Behind the driver of our stand-on tractor, a hollow welded post rises on each side from the wheel box to the rear wall's cap. This part is the post's front face; left and right should be the same piece turned over.

From the centreline and the floor: the outer cheek's inner face is at x 317, the wheel box's inner face at x 207 and its top at z 290, and the cap's underside at z 1007. A 4 mm sheet, bent with 6 mm inside radii, will follow your inner edge and close the post's inner side. Leave the driver 400 mm between the posts at the legs and 480 above z 650.

Leaning back, he puts up to 1,000 N on the backrest at z 1288, shared by both posts, which are about 100 deep. At its foot the post stays open to the wheel box, over about 100 × 90, so it needs no other vent. Quantity: 100 a year.

Leg room sets the inner edge. It rises at x 207, flush with the wheel box, to z 520, then slants out to x 250 at z 630 and goes straight up to the cap. That leaves 414 mm between the posts below and 500 above. The edge's corners have radii of 10 and 6, so they match the outside and inside of the bent sheet's 6 mm bends.

The piece is flat, so 4 mm S235, laser cut and welded, will do. Each post takes 500 N × 998 mm at its foot. Over a depth of 100 that is 5 kN in this face, or about 11 MPa across 110 × 4.

The hollow is vented through its open foot. The M5 threaded hole low down, at (255, 340), is not needed for that: it can be left out, or closed with a screw. With no bends or countersinks, the same plate serves both sides.

The part in CadQuery (millimetres):

```python
"""Post front, drawn flat: x from the centreline, y the height above the floor (z in the brief)."""

import cadquery as cq

HALF = 325
PLATE = 8
THIN = 4
INNER_T = 5
INSIDE = HALF - PLATE
ARCH_TOP = 290
WALL_TOP = 1012
POST_X, POST_FOOT_X, POST_KNEE = 250, 207, (520, 630)
CAP_Z = WALL_TOP - INNER_T
POST_LINE = [(POST_FOOT_X, POST_KNEE[0]), (POST_X, POST_KNEE[1]), (POST_X, CAP_Z)]
POST_SCREW = (255, 340)  # M5 thread; not needed as a vent, since the post's foot is open

result = (
    cq.Workplane("XY")
    .polyline([(POST_FOOT_X, ARCH_TOP), *POST_LINE, (INSIDE, CAP_Z), (INSIDE, ARCH_TOP)])
    .close()
    .moveTo(*POST_SCREW)
    .circle(5 / 2)
    .extrude(THIN)
    .edges(cq.NearestToPointSelector((POST_FOOT_X, POST_KNEE[0], THIN / 2)))
    .fillet(6 + THIN)
    .edges(cq.NearestToPointSelector((POST_X, POST_KNEE[1], THIN / 2)))
    .fillet(6)
)
```
